Please design the retainer for a camera's dome window on a drone that dives to 305 m. We build 300 a year.

Heights count from the front face of the dome's flange, which is 76 across. The dome rises from that face at 65.5 across and narrows forward. The aluminium housing round it has an M78 x 1 internal thread from 1.3 to its mouth at 6. A bezel closes on that mouth, so nothing may stand out of it.

Depth presses the dome onto its seat, so the hard case is the other way. If a cell vents, the housing may reach 0.07 MPa inside before its relief valve opens, which pushes the dome out with about 320 N.

The retainer sits in sea water, close to the lens's view. Service staff must be able to remove it with a simple tool.

The housing's thread points to a threaded ring, turned from 6061-T6 like the housing, so the two don't form a galvanic pair. It is anodised black to keep glare out of the picture.

The ring is 5 thick, so it ends 1 mm below the mouth and the bezel can't touch it. Chamfers of 0.7 on both outer edges start the thread. About 3 mm of thread engages; 320 N on roughly 78π x 3 x 0.5 = 370 mm² is under 1 MPa.

The bore is 66.4, which clears the dome by 0.45 all round at the flange. The ring therefore bears only on the flange, from there out to the flange's rim, and never on the curved wall.

Two blind holes, 2 across and 3 deep, lie opposite each other at a radius of 35.8. They take a pin spanner and need no room above the face.

The part in FreeCAD (millimetres):

```python
"""Dome ring."""

import FreeCAD as App
import Part
from FreeCAD import Vector

DOME_FLANGE_R = 38
RING_T = 5
Z = Vector(0, 0, 1)


def turned(*points):
    """An outline of (radius, height) turned about an axis."""
    outline = [Vector(r, 0, z) for r, z in points]
    face = Part.Face(Part.makePolygon(outline + outline[:1]))
    return face.revolve(Vector(0, 0, 0), Z, 360)


DOME_RING = (DOME_FLANGE_R + 1, 33.2)
RING_PIN = (2, 3)
RING_CHAMFER = 0.7


def ring_pins(outer, inner):
    return [Vector(s * (outer + inner - 0.6) / 2, 0, RING_T) for s in (-1, 1)]


def window_ring(outer, inner):
    c = RING_CHAMFER
    d, length = RING_PIN
    ring = turned((inner, 0), (outer - c, 0), (outer, c), (outer, RING_T - c), (outer - c, RING_T), (inner, RING_T))
    return ring.cut([Part.makeCylinder(d / 2, length, at, -Z) for at in ring_pins(outer, inner)])


result = window_ring(*DOME_RING)
Part.show(result)
```
